Design the robot's tool interface. Hirers will bolt torches on and off it for years.

The tool face is the datum. It must follow ISO 9409-1-40-4-M6: 50 h8 outside, 25 H7 recess, four M6 threads on a 40 circle at 45°, and a 6 H7 dowel hole on the same circle at 0°. Behind it, at 10 mm, is the output face of the last reducer. That has a 20 mm centring bore 2.5 deep and six M4 threads on a 38 circle, in pairs 15° either side of 90°, 180° and 270°. At 180° a 5 mm zero gauge must drop into the rim.

The tool weighs up to 6 kg, with its centre 100 mm ahead and 100 mm off the axis. The reducer's peak torque is 23 N m. Spatter and damp are normal. Quantity: 400 a year.

Threads that are used often, precise diameters and damp all point to stainless. Stainless screws would gall in it, though, so the torches must go on with M6 screws of alloy steel. 303 turns well and needs no coating, which would eat into the h8 and H7 sizes.

The disc is 10 mm thick, the full distance to the reducer, and is turned to 49.98 mm. A 20 mm spigot, 2 mm long, centres it behind. The front recess is 6 mm deep, and an 8 mm hole runs through the middle.

The M4 heads are counterbored below the tool face, so the tool sits flat. The counterbores leave 2 mm to the rim and about 3 mm to the M6 threads. With 5 kN in each screw and a friction of 0.15, the joint holds 6 × 5,000 × 0.15 × 0.019 = 85 N m against 23. The M6 threads go right through, and a 5 mm notch in the rim takes the gauge.

CAD program (build123d, mm):

```python
"""Tool flange."""

import math
from typing import NamedTuple
from build123d import *

WAYS = {"+X": (1, 0, 0), "-X": (-1, 0, 0), "+Y": (0, 1, 0), "-Y": (0, -1, 0), "+Z": (0, 0, 1), "-Z": (0, 0, -1)}


def on(way, at=(0, 0, 0)):
    """The plane through a point that looks along an axis."""
    return Plane(at, x_dir=(0, 1, 0) if way[1] == "X" else (1, 0, 0), z_dir=WAYS[way])


def polar(radius, degrees):
    return radius * math.cos(math.radians(degrees)), radius * math.sin(math.radians(degrees))


def circle_of(way, at, d, count, first=0):
    """Points on a bolt circle: a number of them evenly spaced, or one at each angle of a list."""
    angles = [first + 360 * k / count for k in range(count)] if isinstance(count, int) else count
    return [tuple(on(way, at).from_local_coords(polar(d / 2, a))) for a in angles]


class Screws(NamedTuple):
    """A screw pattern. The spots lie on the tapped face, and the heads stand grip above it, toward way."""
    way: str
    spots: list
    size: int
    grip: float
    length: int
    through: float = 0  # the wall, where it is tapped right through
    fine: float = 0  # the pitch, if not coarse

    @property
    def pitch(self):
        return self.fine or PITCH[self.size]

    @property
    def thread(self):
        return self.through or math.ceil(self.length - self.grip + 1.5 * self.pitch)

    @property
    def drilled(self):
        return self.thread + (0 if self.through else 2 * self.pitch)

    def places(self, link=Location(), rise=None):
        return [link * on(self.way, p).location * Pos(0, 0, self.grip if rise is None else rise) for p in self.spots]


class Notch(NamedTuple):
    """A zero mark, milled into the face that looks toward way, from its round end outward.
    A gauge drops into the notches of two links when their axis stands at zero."""
    way: str
    at: tuple
    out: str
    depth: float
    reach: float

    @property
    def plane(self):
        return Plane(self.at, x_dir=WAYS[self.out], z_dir=WAYS[self.way])


PITCH = {3: 0.5, 4: 0.7, 5: 0.8, 6: 1, 8: 1.25, 10: 1.5}
CLEARANCE = {3: 3.4, 4: 4.5, 5: 5.5, 6: 6.6, 8: 9, 10: 11}
CAP_HEAD = {3: (5.5, 2.5), 4: (7, 3), 5: (8.5, 4), 6: (10, 5), 8: (13, 6), 10: (16, 8)}  # ISO 4762: across, key
FIT = 0.02  # a side, off the rear spigot
NOTCH = 5  # width of the zero marks
BARREL_SIDE = 31
NOSE_FACE = 76
J6_MARKS = Notch("+X", (NOSE_FACE, 1 - BARREL_SIDE, 0), "-Y", 6, 5), Notch("+X", (0, -24.5, 0), "-Y", 5, 4)
FLANGE_SCREWS = Screws("+X", circle_of("+X", (-10, 0, 0), 38, [a + b for a in (90, 180, 270) for b in (-15, 15)]), 4, 5.5, 12)
DOWEL = (20, 6)
TOOL_SPIGOT = 49.98  # 50 h8
DISC = 12
BUSH_SEAT, SCREW_BUSH = 7, (6.2, 8, 12.5, 2)  # the M6 screws hold the torch's insulating disc and spacer through insulating bushes: bore, shank, collar and its height
DISC_SCREWS = Screws("+X", circle_of("+X", (0, 0, 0), 40, 4, 45), 6, DISC + BUSH_SEAT + SCREW_BUSH[3], 30, 10)
TOOL_FLANGE = ([(9.5, -12), (10 - FIT, -11.5), (10 - FIT, -10), (TOOL_SPIGOT / 2, -10), (TOOL_SPIGOT / 2, -0.5), (24.5, 0)], [(4, -12), (4, -6), (12.5, -6), (12.5, -0.5), (13, 0)])


def outline(points):
    """A sketch through (x, y) corners; a third number rounds that corner."""
    with BuildSketch(mode=Mode.PRIVATE) as sketch:
        Polygon(*[p[:2] for p in points], align=None)
        for x, y, radius in (p for p in points if len(p) == 3):
            fillet(sketch.vertices().sort_by_distance((x, y, 0))[0], radius)
    return sketch.sketch


def hull(a, ra, b, rb):
    """The sketch round two circles."""
    a, b = Vector(a), Vector(b)
    along = (b - a).normalized()
    left, right = (along.rotate(Axis.Z, s * math.degrees(math.acos((ra - rb) / (b - a).length))) for s in (1, -1))
    return Face(Wire([Edge.make_three_point_arc(a + left * ra, a - along * ra, a + right * ra), Edge.make_line(a + right * ra, b + right * rb),
                      Edge.make_three_point_arc(b + right * rb, b + along * rb, b + left * rb), Edge.make_line(b + left * rb, a + left * ra)]))


def prism(sketch, z0, z1, plane=Plane.XY, mode=Mode.ADD):
    extrude(plane.offset(z0) * sketch, z1 - z0, dir=plane.z_dir, mode=mode)


def turned(profile, plane=Plane.XY, mode=Mode.ADD):
    """Revolves (radius, height) corners about the plane's normal."""
    revolve(plane.location * Plane.XZ.location * outline(profile), Axis(plane.origin, plane.z_dir), mode=mode)


def rods(places, profile, mode=Mode.ADD):
    """A solid of revolution at each place; the profile is closed along its axis."""
    with BuildPart(mode=Mode.PRIVATE) as rod:
        turned([(0, profile[0][1]), *(p for p in profile if p[0]), (0, profile[-1][1])])
    add([place * rod.part for place in places], mode=mode)


def holes(places, d, z0, z1):
    rods(places, [(d / 2, z0), (d / 2, z1)], Mode.SUBTRACT)


def tapped(*patterns, within=Location()):
    for s in patterns:
        core = (s.size - s.pitch) / 2
        point = [] if s.through else [(0, -s.drilled - 0.36 * core), (core, -s.drilled), (core, -s.thread)]
        rods(s.places(within.inverse(), 0), [*point, (s.size / 2, -s.thread), (s.size / 2, 0.5)], Mode.SUBTRACT)


def cleared(s, within=Location(), sunk=0):
    """Clearance holes for a screw pattern, with counterbores of that height."""
    r, head = CLEARANCE[s.size] / 2, CAP_HEAD[s.size][0] / 2 + 0.5
    rods(s.places(within.inverse()), [(r, -s.grip), (r, 0), *([(head, 0), (head, sunk)] if sunk else [])], Mode.SUBTRACT)


def notched(*marks, within=Location()):
    for m in marks:
        prism(hull((0, 0), NOTCH / 2, (m.reach, 0), NOTCH / 2), -m.depth, 1, Plane(within.inverse() * m.plane.location), Mode.SUBTRACT)


def lathe_blank(piece):
    outside, inside = piece
    turned(outside + (inside[::-1] or [(0, outside[-1][1]), (0, outside[0][1])]))


AHEAD = on("+X").location

with BuildPart() as flange:
    lathe_blank(TOOL_FLANGE)
    cleared(FLANGE_SCREWS, AHEAD, sunk=5)
    tapped(DISC_SCREWS, within=AHEAD)
    holes([Pos(DOWEL[0], 0)], DOWEL[1], -10, 0)
    notched(J6_MARKS[1], within=AHEAD)

result = flange.part
```
